- Front handle of a drive carrier. Shutting it drives the plug home; opening it 60 degrees drives the plug out by at least 3 mm. Plug and drag: 60 N; hand: 25 N at most.
- Datum: hinge axis, a 2 mm pin in a fork 10 mm wide inside. Distances in mm.
- Cage, plug home: wall 1.5 thick, from 4 to the right, front edge 1 ahead, slot edge 1.9 behind; slot 11 high, 5 deep. With the handle open, whatever enters the cage stays within 4 to the right.
- Bezel: shut face 3 ahead. A raised edge slopes from 55 left at that face to 56.5 left, 2 further forward.
- Sprung latch tooth: tip 52.2 left, rear face 0.3 behind, 8 high; it yields to the left.
- Lamp cap, 10.5 across, 43.5 left.
- Torsion spring on the pin, 4.7 long; its leg pushes forward 2.1 ahead, up to 6 left.
- Cooling air enters behind the handle through a mouth 12.7 high. From 30.7 to 40.5 left, a panel flush with the shut face closes the mouth from its top down to 1.3 below the pin's middle.
- 200,000 a year.

Length buys force here. The tip is 55.8 from the pin and the lug bears about 5.5 out, so 60 N becomes about 6 N before friction. The lug and heel are small and highly loaded, which suits a zinc die casting.

Two ears, 2.2 thick, carry the pin and end in hooked lugs that reach behind the slot's edge. The heel's rear corner lies 5 right of the pin and 3 ahead. Turned by 60 degrees, it goes 3.8 past the cage edge and ejects the plug.

The hook's long ramp pushes the tooth aside, and its square face then holds, with 0.3 of play. The plate is 2 thick and 15.5 high, but narrows to 8 at the waist to let air past. A hollow rib behind the waist restores stiffness and seats the spring's leg.

The tip's back is bevelled to follow the bezel's slope. Slides form the barb and lugs; the pivot is drilled in a jig.

The model, in build123d:

```python
"""Lever. Drawn closed. The hinge axis stands at x = 34.5, y = 5; x runs to the right, y to the rear, and z up from the pin's middle."""

from build123d import *

top = 7.75
wall = 1.2
face_y = 2
joint_x = 30.5
post_x = 25
cap_x = -9
cap_d = 10.5
tip_r = 0.15
pivot = (34.5, 5)
tip_x, heel_x, waist_z, waist_x, rib_x, rib_y = -21.3, 39.5, 4, (3.5, 25.5), 4.4, 6
hook_x, barb, hook_y, hook_z = (-17.5, -15.6), (-18.95, 5.6), 10, 4.2
ear_z = (2.6, 4.8)
pin_hole = 2.05
jaw_x, lug = 37.1, [(37.7, 7, 0.5), (40.6, 6.8, 3), (42.6, 6.2, 0.4)]  # the lug hooks behind a land of 2.9 in the cage's wall; the heel stands off it, so that the lever springs out
gusset_x, gusset_z = -3, (-4, -2)  # stiffens the lever's neck, and passes under the panel
wire = 0.6
coil_r = 1.8
leg = 6
on_face = (Align.CENTER, Align.CENTER, Align.MIN)


def front(y):
    """The plane across the carrier at y; it faces the front."""
    return Plane.XZ.offset(-y)


def span(u0, u1, v0, v1, r=0, mode=Mode.ADD):
    """A rectangle by its limits."""
    with Locations(((u0 + u1) / 2, (v0 + v1) / 2)):
        size = abs(u1 - u0), abs(v1 - v0)
        RectangleRounded(*size, r, mode=mode) if r else Rectangle(*size, mode=mode)


def outline(*corners):
    """A polygon; a corner (u, v, r) is rounded."""
    with BuildSketch() as shape:
        with BuildLine():
            Polyline([c[:2] for c in corners], close=True)
        make_face()
        for u, v, r in (c for c in corners if len(c) > 2):
            fillet(shape.vertices().sort_by_distance((u, v))[0], r)
    add(shape.sketch)


def both_sides(half):
    """Corners, and their mirror images about the u axis."""
    return half + [(u, -v, *r) for u, v, *r in reversed(half)]


drilled = True

with BuildPart() as lever:
    with BuildSketch(front(face_y)):
        outline(*both_sides([(tip_x, top, 0.8), (waist_x[0] - top + waist_z, top, 1), (waist_x[0], waist_z, 1),
                             (waist_x[1], waist_z, 1), (waist_x[1] + top - waist_z, top, 1), (heel_x, top, 0.8)]))
    extrude(amount=face_y, taper=2)
    chamfer(lever.faces().sort_by(Axis.Y)[0].edges(), 0.5)
    with BuildSketch():
        outline((tip_x, 0.6), (tip_x + 1.1, face_y), (tip_x, face_y))
    extrude(amount=top, both=True, mode=Mode.SUBTRACT)
    with Locations(front(face_y)), Locations((cap_x, 0)):
        Cone(cap_d / 2 + 0.35, cap_d / 2 + 0.45, face_y, align=on_face, mode=Mode.SUBTRACT)

    # Rib behind the waist, hollow but for the seat of the spring's leg
    with BuildSketch(front(face_y)):
        span(rib_x, joint_x, -waist_z, waist_z, 1)
    extrude(amount=face_y - rib_y, taper=2)
    for x, y in ((joint_x + 1, pivot[1] - coil_r - wire / 2), (pivot[0] - leg - 1.5, wall)):
        with BuildSketch(front(rib_y)):
            span(rib_x + wall, x, wall - waist_z, waist_z - wall, 0.8)
        extrude(amount=rib_y - y, taper=2, mode=Mode.SUBTRACT)
    fillet(lever.faces().filter_by_position(Axis.Y, wall - 0.01, wall + 0.01).filter_by(Plane.XZ).edges(), 0.35)
    with BuildSketch(front(face_y)):
        span(gusset_x, rib_x + 1, *gusset_z, 0.5)
    extrude(amount=face_y - rib_y + 1, taper=2)

    # Hook, whose long ramp runs out in the barb's square face, and two ears with the lugs
    with BuildPart():
        with BuildSketch():
            outline((hook_x[0], face_y), (hook_x[1] + 2.2, face_y), (hook_x[1] - 0.1, 4, 3), (hook_x[1] - 0.4, hook_y, 0.3),
                    (hook_x[1] - 1.3, hook_y, 0.3), (*barb, tip_r), (hook_x[0], barb[1]))
            outline((28.5, face_y), (jaw_x, face_y), *lug, (41.5, 8.4, 2), (38.6, 11.4, 1), (35, 9.4), (33, 8), (28.7, rib_y))
        extrude(amount=top, both=True)
        with BuildSketch(front(face_y)):
            span(tip_x, cap_x, -hook_z, hook_z)
            for z in (-1, 1):
                span(post_x, lug[-1][0] + 1, z * ear_z[0], z * ear_z[1])
        extrude(amount=-hook_y, taper=1, mode=Mode.INTERSECT)
        with BuildSketch(front(face_y)), Locations((cap_x, 0)):
            Circle(cap_d / 2 + 0.35)
        extrude(amount=-hook_y, taper=-2, mode=Mode.SUBTRACT)
    if drilled:
        with Locations(pivot):
            Hole(pin_hole / 2, top)

result = lever.part
```
